This is the right wall of a benchtop instrument's frame, 200 a year; positions are rearward/up in mm from a cross shaft's axis. It carries the shaft's 24 x 6 bearing, a gearmotor inside at 46.8/−31.3 (pilot 26, four M4 on 34), an 8 mm bush at −119/28.5, a stop pin of 8 at −72/−34 and a pivot pin of 4 at 22.5/74; gear thrust reaches 395 N. A 6 mm guide pin goes round the shaft from −30.6/24.1 to −34/−19, then 23 down, and 11 mm lugs pass at −86 and −11, down to 37 up. It meets a floor 55.5 below (M4 −111, −21, 75; dowels −86, 14), rear panel at 89.5 (M4 −36, −3), slanting 67.5° from 12 up, heat sink 55 up, −110.5 to 13.5 (M4 −102.5, 5.5; dowel −70.5), cover 63 up (M3 −121, 49; dowel 57) and board at −129 (M3 −3, 41).

Shaft and gearmotor mesh across this plate, so their two seats matter most. I laser-cut the outline from 8 mm aluminium and bore both seats in one set-up, which fixes the gears' distance. The bearing seat is 6 deep from the inner face; the 2 mm left behind it, with a 20 mm hole, is the bearing's shoulder.

Eight millimetres also let the neighbours screw straight into the edges: an M4 thread leaves 2 mm on each side, so no brackets are needed. The 4 mm dowel holes are reamed 0.02 under size and hold their pins.

The guide pin's path is a 7.2 mm slot, an arc that runs into a straight. With 0.6 mm of play round the pin it steers without binding, and its ends are hard stops. Two notches, 16 wide, let the lugs through, a recess 126 long takes the heat sink, and a rounded ear carries the pivot pin. There is also a window of 32 x 56 near the front.

The part in build123d (millimetres):

```python
"""Right plate. x runs rearward and y up, with the cross shaft's axis at (41, 71); the inner face is at z = 0."""

from math import atan2, cos, degrees, hypot, radians, sin, tan
from build123d import *

PITCH = {2.5: 0.45, 3: 0.5, 4: 0.7, 5: 0.8, 6: 1.0}
CLEAR = {2.5: 2.7, 3: 3.4, 4: 4.5, 5: 5.5}
TAPPED = {2.5: 7.5, 3: 7, 4: 8, 5: 9, 6: 8.5}  # usual depth of a blind thread
TIGHT = 0.02  # holes for pressed pins are reamed so much under size
LEAD_IN = 0.4
DOWEL_D = 4
HANG = (Align.CENTER, Align.CENTER, Align.MAX)


def four(x, y, y0=0):
    return [(i * x, y0 + j * y) for j in (-1, 1) for i in (-1, 1)]


def polar(r, angle, centre=(0, 0)):
    return (centre[0] + r * cos(radians(angle)), centre[1] + r * sin(radians(angle)))


SKIN = 1.5
FOOT_H = 8
SHOULDER_Z = 137
BACK_Y = 132
KNEE_Z = 83  # the rear panel slants from here, this plate's edge from 5 lower
BLOCK_Y = -7.5
PIN_Y = 37.5
FLAP_PIVOT = (63.5, 145)
FLAP_EAR_R = 4.5
SINK_L = 124
SINK_Z = 126
SINK_T = 12
SINK_SCREWS, SINK_DOWEL_Y = four(69, 54), -22
FLOOR_T = 6
SIDE_T = 8
SIDE_FRONT = -88
SHOULDER_T = 3
SIDE_WINDOW_AT, SIDE_WINDOW = (-60, 58), (32, 56)
NOTCH_W, NOTCH_Z = 16, 104
FLOOR_SCREW_Y, FLOOR_DOWEL_Y = (-70, 20, 116), (-45, 55)
BACK_SCREW_Z = (35, 68)
SHOULDER_SCREW_Y, SHOULDER_DOWEL_Y = (-80, 90), 98
BOARD_SCREW_Z = (68, 112)
AXLE_Y, AXLE_Z = 41, 71
SWING = 67.5
PRESS = 23
MAIN_BEARING, ROLLER = (12, 24, 6, 15.8), (6, 13, 5, 8.2)  # 6901 and 686: bore, outside, width, inner ring
BEARING_LIP_D = 20
MODULE = 1.25
SECTOR_TEETH = 72
PINION_TEETH = 18
PINION_ANGLE = -SWING / 2
PINION_AT = polar(MODULE * (SECTOR_TEETH + PINION_TEETH) / 2, PINION_ANGLE, (AXLE_Y, AXLE_Z))
MOTOR_PILOT_D = 26
MOTOR_PCD = 34
MOTOR_SCREWS = [polar(MOTOR_PCD / 2, PINION_ANGLE + 45 + 90 * k) for k in range(4)]
GATE_PIN_AT = (-34, -19)
GATE_PIN_D = 6
GATE_SPARE = 0.6
SHUT_STOP_AT, SHUT_STOP_D = (-72, -34), 8
STOP_POST_AT = (AXLE_Y + SHUT_STOP_AT[0], AXLE_Z + SHUT_STOP_AT[1])
BEARING_SEAT_D, PILOT_SEAT_D = MAIN_BEARING[1] - 0.01, MOTOR_PILOT_D + 0.04
CAM_BASE_R = 22
ROCKER_Y, ROCKER_Z = -78, AXLE_Z + CAM_BASE_R + ROLLER[1] / 2
BUSH_D = 8
FLOOR_Z = FOOT_H + SKIN
SIDE_Z = FLOOR_Z + FLOOR_T
SIDE_TOP = SHOULDER_Z - SHOULDER_T
DOWEL_DEPTH = 9


def facing(point, normal):
    return Plane(origin=point, z_dir=normal).location


def core_depth(size, depth):
    """Full-diameter depth of the tap drill under a blind thread."""
    return depth + 2 * PITCH[size]


def blind_thread(size, depth=None):
    """A tapped hole at the current locations: the thread at its major diameter, and the tap drill below it."""
    depth = depth or TAPPED[size]
    Cylinder(size / 2, depth, align=HANG, mode=Mode.SUBTRACT)
    Cylinder((size - PITCH[size]) / 2, core_depth(size, depth), align=HANG, mode=Mode.SUBTRACT)


def lead_in(d):
    """The chamfer at the mouth of a seat."""
    Cone(d / 2, d / 2 + LEAD_IN, LEAD_IN, align=HANG, mode=Mode.SUBTRACT)


def side_threads():
    """Tapped holes in the edges of a side plate: mouth, outward normal, size, depth."""
    mid = SIDE_T / 2
    return ([((y, SIDE_Z, mid), (0, -1, 0), 4, 10) for y in FLOOR_SCREW_Y]
            + [((BACK_Y - SKIN, z, mid), (1, 0, 0), 4, 8) for z in BACK_SCREW_Z]
            + [((BLOCK_Y + y, SINK_Z, mid), (0, 1, 0), 4, 10) for x, y in SINK_SCREWS if x > 0]
            + [((y, SIDE_TOP, mid), (0, 1, 0), 3, 7) for y in SHOULDER_SCREW_Y]
            + [((SIDE_FRONT, z, mid), (-1, 0, 0), 3, 8) for z in BOARD_SCREW_Z])


def side_dowels():
    """Dowel holes in the edges of a side plate: mouth, outward normal."""
    mid = SIDE_T / 2
    return [((y, SIDE_Z, mid), (0, -1, 0)) for y in FLOOR_DOWEL_Y] + [((BLOCK_Y + SINK_DOWEL_Y, SINK_Z, mid), (0, 1, 0)), ((SHOULDER_DOWEL_Y, SIDE_TOP, mid), (0, 1, 0))]


def gate():
    """The guide pin's way: an arc round the cross shaft, then straight down; both ends are hard stops."""
    y, z = GATE_PIN_AT
    width = GATE_PIN_D + 2 * GATE_SPARE
    with BuildLine() as swing:
        CenterArc((AXLE_Y, AXLE_Z), hypot(y, z), degrees(atan2(z, y)) - SWING, SWING)
    with BuildSketch() as way:
        SlotArc(swing.line.edge(), width)
        with Locations((AXLE_Y + y, AXLE_Z + z - PRESS / 2)):
            SlotCenterToCenter(PRESS, width, rotation=90)
    return way.sketch


def side_plate(inner_z):
    """The plate without the gearmotor's holes; inner_z is the z of its inner face."""
    back, knee, way = BACK_Y - SKIN, KNEE_Z - 5, gate()
    with BuildPart() as plate:
        with BuildSketch() as outline:
            Polygon((SIDE_FRONT, SIDE_Z), (back, SIDE_Z), (back, knee), (back - (SIDE_TOP - knee) / tan(radians(SWING)) - 4, SIDE_TOP), (SIDE_FRONT, SIDE_TOP), align=None)
            with Locations((FLAP_PIVOT[0], SIDE_TOP)):
                SlotCenterToCenter(2 * (FLAP_PIVOT[1] - SIDE_TOP), 2 * FLAP_EAR_R, rotation=90)
            with Locations((BLOCK_Y, SINK_Z)):
                Rectangle(SINK_L + 2, SINK_T, align=(Align.CENTER, Align.MIN), mode=Mode.SUBTRACT)
            with Locations((BLOCK_Y - PIN_Y, SINK_Z), (BLOCK_Y + PIN_Y, SINK_Z)):
                RectangleRounded(NOTCH_W, 2 * (SINK_Z - NOTCH_Z), 4, mode=Mode.SUBTRACT)
            with Locations(SIDE_WINDOW_AT):
                RectangleRounded(*SIDE_WINDOW, 8, mode=Mode.SUBTRACT)
            add(way, mode=Mode.SUBTRACT)
        extrude(amount=SIDE_T)
        with Locations((AXLE_Y, AXLE_Z)):
            Hole(BEARING_LIP_D / 2)
        inner = (0, 0, 1 if inner_z else -1)
        with Locations(facing((AXLE_Y, AXLE_Z, inner_z), inner)):
            Cylinder(BEARING_SEAT_D / 2, MAIN_BEARING[2], align=HANG, mode=Mode.SUBTRACT)
            lead_in(BEARING_SEAT_D)
        with Locations(facing((ROCKER_Y, ROCKER_Z, inner_z), inner)):
            Hole(BUSH_D / 2)
            lead_in(BUSH_D)
        with Locations(STOP_POST_AT):
            Hole((SHUT_STOP_D - TIGHT) / 2)
        with Locations(FLAP_PIVOT):
            Hole((DOWEL_D - TIGHT) / 2)
        with Locations(*[facing(mouth, normal) for mouth, normal in side_dowels()]):
            Cylinder((DOWEL_D - TIGHT) / 2, DOWEL_DEPTH, align=HANG, mode=Mode.SUBTRACT)
            with Locations((0, 0, -DOWEL_DEPTH)):
                Cone(0, DOWEL_D / 2 - 0.1, 0.3 * DOWEL_D, align=HANG, mode=Mode.SUBTRACT)  # the drill's point
        for mouth, normal, size, depth in side_threads():
            with Locations(facing(mouth, normal)):
                blind_thread(size, depth)
    return plate.part


blank = side_plate(0)
with BuildPart() as plate:
    add(blank)
    with Locations(facing((*PINION_AT, 0), (0, 0, -1))):
        Hole(PILOT_SEAT_D / 2)
        lead_in(PILOT_SEAT_D)
    with Locations(PINION_AT), Locations(*MOTOR_SCREWS):
        Hole(CLEAR[4] / 2)

result = plate.part
```
